Needed: 3,000 closures a year for the rear of a hydraulic cylinder at 23 MPa, removable so that the seals can be changed. Measured inward from the barrel's end face, there is an M90 x 2 thread to 17 mm, then a smooth 82 mm bore from 25 to 58 mm, with an 11 mm oil port centred at 45 mm. The barrel is 100 mm outside. The closure must also stop the returning piston with its rear face 64 mm in, against up to 94 kN. A nut, 36 mm across flats and 24 mm high, stands on that face, and the rod's M24 end reaches 27 mm behind it. Oil must reach the piston when it rests on its stop.

Pressure on the 82 mm bore pushes this piece out with 121 kN. I turn it in one piece from S355. About 11 mm of M90 thread engages; counting half of that length as metal, the shear is 80 MPa. An 81.9 mm plug carries an O-ring of 3.5 mm cord, with a gap of only 0.05 mm a side for the rubber to creep into.

A skirt, 62 mm outside and 44 mm inside, reaches 27 mm forward to stop the piston, and the nut's 41.6 mm corners fit inside it. Across its two 8 mm oil holes the skirt still has about 1,350 mm², so 94 kN gives 70 MPa. Those holes let oil into the nut's room, and the port feeds the ring outside. A shallow pocket clears the rod's end. A 5 mm flange seats on the barrel, and two blind holes 60 mm apart take a pin spanner.

The model, in FreeCAD:

```python
"""End cap. z = 0 is its inner face. Its skirt stands round the piston's nut and stops the piston."""

import FreeCAD as App
import Part
from FreeCAD import Vector

CYL_D = 100
STROKE = 420
HEAD_Y = 728
HEAD_L = 50
SPIGOT_L = 5
HEAD_STOP = 2
OIL_D = 8
BARREL_Y, BARREL_L = HEAD_Y + HEAD_L, 545
CAP_T = 5
CAP_THREAD = 90
CAP_SCREW = 16
CAP_L = 37
CAP_GROOVE = (76.4, 4, 4.8)
SPANNER_PITCH = 60
CAP_BORE = 82
PISTON_L = 54
STUD_D = 24
PISTON_Y, CAP_Y = BARREL_Y + SPIGOT_L + HEAD_STOP + STROKE, BARREL_Y + BARREL_L - CAP_L
SKIRT_D, SKIRT_BORE, SKIRT_L, SKIRT_HOLE_Z = 62, 44, CAP_Y - PISTON_Y - PISTON_L, -8


def groove(d, start, width, outside):
    """The cutter for a groove to diameter d in a round of that outside diameter."""
    ring = Part.makeCylinder((outside + 1) / 2, width, Vector(0, 0, start))
    return ring.cut(Part.makeCylinder(d / 2, width, Vector(0, 0, start)))


def turned(*points):
    """A half section, (diameter, z), revolved about z."""
    half = [Vector(d / 2, 0, z) for d, z in points]
    face = Part.Face(Part.makePolygon(half + half[:1]))
    return face.revolve(Vector(0, 0, 0), Vector(0, 0, 1), 360)


screw = CAP_L - CAP_SCREW
part = turned((0, 2), (STUD_D + 2, 2), (STUD_D + 2, -1), (SKIRT_BORE, -1), (SKIRT_BORE, -SKIRT_L), (SKIRT_D, -SKIRT_L), (SKIRT_D, 0),
              (CAP_BORE - 2.1, 0), (CAP_BORE - 0.1, 1), (CAP_BORE - 0.1, screw), (CAP_THREAD - 3, screw), (CAP_THREAD, screw + 1.5), (CAP_THREAD, CAP_L),
              (CYL_D, CAP_L), (CYL_D, CAP_L + CAP_T - 1), (CYL_D - 2, CAP_L + CAP_T), (0, CAP_L + CAP_T))
oil_hole = Part.makeCylinder(OIL_D / 2, 2 * SKIRT_D, Vector(-SKIRT_D, 0, SKIRT_HOLE_Z), Vector(1, 0, 0))
part = part.cut(oil_hole)
part = part.cut(groove(*CAP_GROOVE, CAP_BORE))
part = part.cut(groove(CAP_THREAD - 3, CAP_L - 4, 4, CAP_THREAD))
for x in (-SPANNER_PITCH / 2, SPANNER_PITCH / 2):
    part = part.cut(Part.makeCylinder(8 / 2, 8, Vector(x, 0, CAP_L + CAP_T - 8)))  # for a pin spanner

result = part.removeSplitter()
Part.show(result)
```
